Background: a servo motor's stator is a 156 mm stack of these sheets, which is also the motor's outer wall. Sizes are from the motor's axis.
- Rotor inside it: eight poles, 100.2 across, up to 2000 rpm (133 Hz)
- Twelve teeth, one coil on each; peak flux in a tooth 3.1 mWb over the whole stack
- Each coil: 72 turns of 1.25 mm wire, laid by a 2.4 mm needle that enters from the bore
- Brackets at both ends: octagon, 174 across flats, flats at 0° and every 45°
- Four M6 tie screws through the stack on a 172.6 circle, first at 22.5°
- Spring pins, 5 across, on the same circle at 67.5° and 247.5°
- The rotor's own sheet, 88 across, should come from the same strip
- 3.7 million a year

At almost four million sheets a year this is work for a progressive die. M400-50A, 0.5 thick, suits 133 Hz at a fair price.

The bore is 102, which leaves 0.9 to the rotor and lets the rotor's sheet be punched from the middle. Teeth are 14 wide: 3.1 mWb/(0.014 × 0.156) is 1.4 T. The yoke carries a little over half of that flux, and its thinnest place, 8.3 behind a slot on a flat, also sees about 1.4 T.

The slot mouths are 3.5 wide, so the needle passes with 0.55 to each side. Each slot has about 480 mm² for two coil sides, which hold 177 mm² of copper. Tie holes of 6.6 lie in the octagon's corners, where the yoke has steel to spare. There are four pin holes, not two, so the sheet repeats every quarter turn.

CAD program (CadQuery, mm):

```python
"""Stator lamination."""

import math
import cadquery as cq

ACROSS = 174                    # the octagon, across flats
CORNER_R = 4
TIE_R, TIE_ANGLE = 86.3, 22.5   # tie screws stand in every second corner
TIE_CLEAR = 6.6
SPRING_PIN_D = 5
SPRING_PIN_ANGLES = (TIE_ANGLE + 45, TIE_ANGLE + 225)
SHEET = 0.5
SLOTS, BORE_D = 12, 102
HALF_PITCH = 180 / SLOTS
TOOTH_W, TOOTH_ROOT = 14, 76
SHOE_BACK, SLOT_MOUTH, SLOT_R = 53.5, 3.5, 1


def sin(angle):
    return math.sin(math.radians(angle))


def cos(angle):
    return math.cos(math.radians(angle))


def tan(angle):
    return math.tan(math.radians(angle))


def polar(radius, angle):
    return radius * cos(angle), radius * sin(angle)


def ring_of(radius, count, first=0):
    return [polar(radius, first + 360 / count * k) for k in range(count)]


TIE_HOLES = ring_of(TIE_R, 4, TIE_ANGLE)


def octagon(across, thickness, corner=CORNER_R):
    return (
        cq.Workplane("XY")
        .polyline(ring_of(across / 2 / cos(22.5), 8, 22.5)).close()
        .extrude(thickness)
        .edges("|Z").fillet(corner)
    )


def slot_corners():
    """Half a slot that lies on +x: where the tooth's flank meets the shoe and the yoke, and the slot's deepest point."""
    side, shoe, root = TOOTH_W / 2, SHOE_BACK, TOOTH_ROOT
    return [(shoe, shoe * tan(HALF_PITCH) - side / cos(HALF_PITCH)),
            (root * cos(HALF_PITCH) + side * sin(HALF_PITCH), root * sin(HALF_PITCH) - side * cos(HALF_PITCH)),
            (root / cos(HALF_PITCH), 0)]


def slot_cutter():
    """A slot on +x with rounded corners, and its mouth into the bore."""
    shoe, root, deepest = slot_corners()
    half = [shoe, root]
    mouth_start, mouth_end = BORE_D / 2 - 2, SHOE_BACK + 1
    mouth = (
        cq.Workplane("XY")
        .center((mouth_start + mouth_end) / 2, 0)
        .rect(mouth_end - mouth_start, SLOT_MOUTH)
        .extrude(SHEET)
    )
    return (
        cq.Workplane("XY")
        .polyline([(x, -y) for x, y in half] + [deepest] + half[::-1]).close()
        .extrude(SHEET)
        .edges("|Z").fillet(SLOT_R)
        .union(mouth)
    )


sheet = (
    octagon(ACROSS, SHEET)
    .faces(">Z").workplane(origin=(0, 0, 0))
    .hole(BORE_D)
    .faces(">Z").workplane(origin=(0, 0, 0))
    .pushPoints(TIE_HOLES)
    .hole(TIE_CLEAR)
    .faces(">Z").workplane(origin=(0, 0, 0))
    .pushPoints(ring_of(TIE_R, 4, SPRING_PIN_ANGLES[0]))
    .hole(SPRING_PIN_D)
)

slot = slot_cutter()
for k in range(SLOTS):
    sheet = sheet.cut(slot.rotate((0, 0, 0), (0, 0, 1), HALF_PITCH + 360 / SLOTS * k))

result = sheet
```
